A drone's arm bracket is bolted through a hollow rail into a cross member, and each M6 bolt, tightened to 11 kN, needs a piece around it that carries this force past the rail's thin walls and lines up all three neighbours. The rail is 40 mm wide with 2 mm walls; on the bolt's axis it has a 12.2 mm hole in the outer wall and an 8 mm hole in the inner one. Bracket and cross member lie flat against the two outside faces, each with an 8 mm recess 1.7 mm deep; 6,400 are needed a year, for outdoor use.

The piece goes in through the 12.2 mm hole and must stop against the inside of the far wall. That sets a 12 mm body, 38 mm long: the rail's width less one wall. Its near end is then flush with the rail's outer face, where the bracket sits on it.

A 7.92 mm hollow dowel at each end does the lining up. One stands out 1.5 mm into the bracket. The other is 3.5 mm long, through the 2 mm wall and 1.5 mm into the cross member. Both stay 0.2 mm short of the recess floors, so the shoulders carry the load.

A shoulder has 63 mm² of contact, so 11 kN gives 175 MPa, below the yield of 6061-T6. The 6.4 mm bore clears the bolt. Being round throughout, it is turned from bright bar; 0.3 mm chamfers lead the dowels in.

CAD program (build123d, mm):

```python
"""Crush spacer."""

from build123d import *

RAIL_W = 40
RAIL_WALL = 2
SPACER_D, DOWEL_D, DOWEL_L = 12, 8, 1.5  # each spacer ends in two hollow dowels, which line up bracket, rail and cross member


def outline(points, inset=0):
    """A face through corners (x, y) or (x, y, radius), drawn in by inset."""
    corners = [Vector(p[0], p[1]) for p in points]
    if sum(a.cross(b).Z for a, b in zip(corners, corners[1:] + corners[:1])) < 0:
        corners, points = corners[::-1], points[::-1]
    inward = [Vector(0, 0, 1).cross(b - a).normalized() for a, b in zip(corners, corners[1:] + corners[:1])]
    corners = [c + (n + m) * (inset / (1 + n.dot(m))) for c, n, m in zip(corners, inward[-1:] + inward, inward)]
    face = Face(Wire.make_polygon(corners))
    for corner, p in zip(corners, points):
        if len(p) > 2:
            face = face.fillet_2d(p[2], [face.vertices().sort_by_distance(corner)[0]])
    return face


def spun(profile):
    """A body of revolution about z, from corners (radius, z)."""
    return Solid.revolve(Plane.XZ * outline(profile), 360, Axis.Z)


def crush_spacer_profile():
    bore, dowel, r, length = 3.2, DOWEL_D / 2 - 0.04, SPACER_D / 2, RAIL_W - RAIL_WALL
    low, high = -DOWEL_L, RAIL_W + DOWEL_L
    return [(bore, low), (dowel - 0.3, low), (dowel, low + 0.3), (dowel, 0), (r, 0), (r, length), (dowel, length), (dowel, high - 0.3), (dowel - 0.3, high), (bore, high)]


with BuildPart() as spacer:
    add(spun(crush_spacer_profile()))

result = spacer.part
```
